At each open end of a mower deck 24 chains hang in a row to stop stones, and something has to keep them evenly spaced while they swing in and out. They hang on an 8 mm rod whose centre runs 8 mm below the deck's flat underside, between side skirts 506 mm apart; their pitch is 21 mm, and the top link, of 3.5 mm wire and 16 mm wide overall, stands square to the rod. The blade's circle comes within 73 mm of the rod on the inner side, and the deck bends down from 16 mm beyond it on the outer side. The rod carries the chains' weight and blows, 1,000 pieces are needed a year, and fitters must be able to thread a new rod through all the chains at once.

Loose spacers on the rod would hold the pitch, but a fitter would have to thread 23 of them between the chains. A comb fixed to the deck does it in one piece: an angle of 2 mm DC01, laser-cut and folded once, 504 mm long to drop between the skirts.

Its upright leg is welded to the deck 28 mm inside the rod, 45 mm clear of the blade. The level leg passes 1 mm under the rod and has 24 gaps of 4.5 mm, which leave 1 mm of play round the wire.

Each gap runs from 16 mm inside the rod to an open end 10 mm outside it, so the link can swing both ways. The mouths widen to 10 mm. With the deck upside down, the chains are dropped into the gaps and stand in line while the rod is pushed through.

CAD program (build123d, mm):

```python
"""Chain comb. An angle under the deck. x = 0 is the rod's centre, with +x outward; z = 0 is the top face of the 3 mm deck, 11 mm above the rod's centre. With the deck upside down each chain stands in its gap for the rod; the gaps are open, so that the chains swing."""

from math import atan2, cos, degrees, dist, radians, sin
from build123d import *

def sind(a): return sin(radians(a))


def cosd(a): return cos(radians(a))


def polar(r, a, centre=(0, 0)): return centre[0] + r * cosd(a), centre[1] + r * sind(a)


PANEL_T = 2
DECK_T = 3
DECK_NARROW = 256
CHAINS = 24
CHAIN_PITCH = 21
CHAIN_YS = [(k - (CHAINS - 1) / 2) * CHAIN_PITCH for k in range(CHAINS)]
COMB_BACK, COMB_TIP, COMB_DROP, COMB_ROOT, COMB_SLOT, COMB_MOUTH = -28, 10, 18, -16, 4.5, 10  # back, tip and root count from the chain rod, the drop from the deck's top face; slot and mouth are widths


def round_off(sketch, corners, radius):
    fillet([min(sketch.vertices(), key=lambda v: dist((v.X, v.Y), c)) for c in corners], radius)


def strip(points, t, r):
    """Section of folded sheet: points run along one face, the metal lies to their left, r is the inside radius."""
    ways = [atan2(b[1] - a[1], b[0] - a[0]) for a, b in zip(points, points[1:])]
    turns = [0, *(atan2(sin(b - a), cos(b - a)) for a, b in zip(ways, ways[1:])), 0]
    other = [polar(t / cos(turn / 2), degrees(way + turn / 2) + 90, p) for p, way, turn in zip(points, [ways[0], *ways], turns)]
    with BuildSketch() as section:
        with BuildLine():
            Polyline(*points, *other[::-1], close=True)
        make_face()
        for p, q, turn in list(zip(points, other, turns))[1:-1]:
            round_off(section, [q if turn > 0 else p], r)
            round_off(section, [p if turn > 0 else q], r + t)
    return section.sketch


def outline(points):
    with BuildSketch() as shape:
        with BuildLine():
            Polyline(*points, close=True)
        make_face()
    return shape.sketch


half = [(COMB_ROOT, COMB_SLOT / 2), (COMB_TIP - 4, COMB_SLOT / 2), (COMB_TIP, COMB_MOUTH / 2)]
gap = outline([*((x, -y) for x, y in half), *half[::-1]])
with BuildPart() as comb:
    with BuildSketch(Plane.XZ):
        add(strip([(COMB_BACK, -DECK_T), (COMB_BACK, -COMB_DROP), (COMB_TIP, -COMB_DROP)], PANEL_T, PANEL_T))
    extrude(amount=DECK_NARROW - DECK_T - 1, both=True)
    with BuildSketch():
        with Locations(*[(0, y) for y in CHAIN_YS]):
            add(gap)
    extrude(amount=-COMB_DROP, mode=Mode.SUBTRACT)

result = comb.part
```
